This part is the condenser's half of the joint with the vehicle's gas line. From the joint face and the nipple's axis: the nipple reaches 10 mm in and carries a 1.78 mm O-ring on an 11.15 mm groove, and an M8 nut, tightened to 8 N m, pulls the faces together 19 mm to one side. From behind, a neck of 15.88 mm diameter and 10.5 mm bore ends 15 mm short of the face. A flange passes 29 mm from the axis. The neck joint is made at 600 °C, leaving aluminium at 40 MPa yield; the neck has no filler of its own. We need 20,000 a year, and as many for the liquid line, with the same nut spacing but smaller bores.

Two versions with one nut spacing suggest one extrusion, sawn to length and bored differently. The section is a 6063 slot shape, 20 mm wide with its ends centred on port and stud, cut 25 mm long.

The sealing bore is 14 mm, which leaves 1.425 mm for the 1.78 mm cord, a squeeze of 20 % before stretch. It is 11 mm deep, so the faces meet before the nipple bottoms. A 60° lead-in guides the ring past the edge.

The neck's seat is 16 mm in diameter and 10 mm deep. As neck and block are both bare, a countersink round its mouth holds a ring of filler wire.

The M8 thread is tapped 18.6 mm deep for a stud engaged two diameters, because the metal is soft. The nut pulls about 8000 / (0.2 x 8) = 5 kN, roughly 16 MPa of shear in the thread, against 23 at yield. The hole is blind, with 4 mm left below the drill.

The part in FreeCAD (millimetres):

```python
"""Inlet block."""

import math

import FreeCAD as App
import Part
from FreeCAD import Vector

block_w, block_h, stud_offset = 20, 25, 19
inlet_bore = 14
bore_depth = 11
lead_in = 0.8
inlet_passage = 10.5
seat_depth = 10
filler_well = 1.2
stud_d = 8
tap_drill, tap_depth, tap_hole_depth, tap_mouth = 6.8, 18.6, 21, 8.4
neck_hole = 16
bore = inlet_bore
passage = inlet_passage
seat = neck_hole

up, down = Vector(0, 0, 1), Vector(0, 0, -1)
inlet = Vector(0, 0, 0)
stud = Vector(stud_offset, 0, 0)
underside = Vector(0, 0, -block_h)


def csk_hole(d, mouth_d, angle, depth, pos, direction):
    hole = Part.makeCylinder(d / 2, depth, pos, direction)
    cone_h = mouth_d / 2 / math.tan(math.radians(angle / 2))
    return hole.fuse(Part.makeCone(mouth_d / 2, 0, cone_h, pos, direction))


r = block_w / 2
outline = Part.Wire([
    Part.LineSegment(Vector(0, -r, 0), Vector(stud_offset, -r, 0)).toShape(),
    Part.Arc(Vector(stud_offset, -r, 0), Vector(stud_offset + r, 0, 0), Vector(stud_offset, r, 0)).toShape(),
    Part.LineSegment(Vector(stud_offset, r, 0), Vector(0, r, 0)).toShape(),
    Part.Arc(Vector(0, r, 0), Vector(-r, 0, 0), Vector(0, -r, 0)).toShape(),
])

block = Part.Face(outline).extrude(Vector(0, 0, -block_h))
block = block.cut(Part.makeCylinder(passage / 2, block_h, inlet, down))
block = block.cut(csk_hole(bore, bore + 2 * lead_in, 60, bore_depth, inlet, down))
block = block.cut(Part.makeCylinder(tap_drill / 2, tap_hole_depth, stud, down))
block = block.cut(csk_hole(stud_d, tap_mouth, 60, tap_depth, stud, down))
block = block.cut(csk_hole(seat, seat + 2 * filler_well, 90, seat_depth, underside, up))

result = block.removeSplitter()
Part.show(result)
```
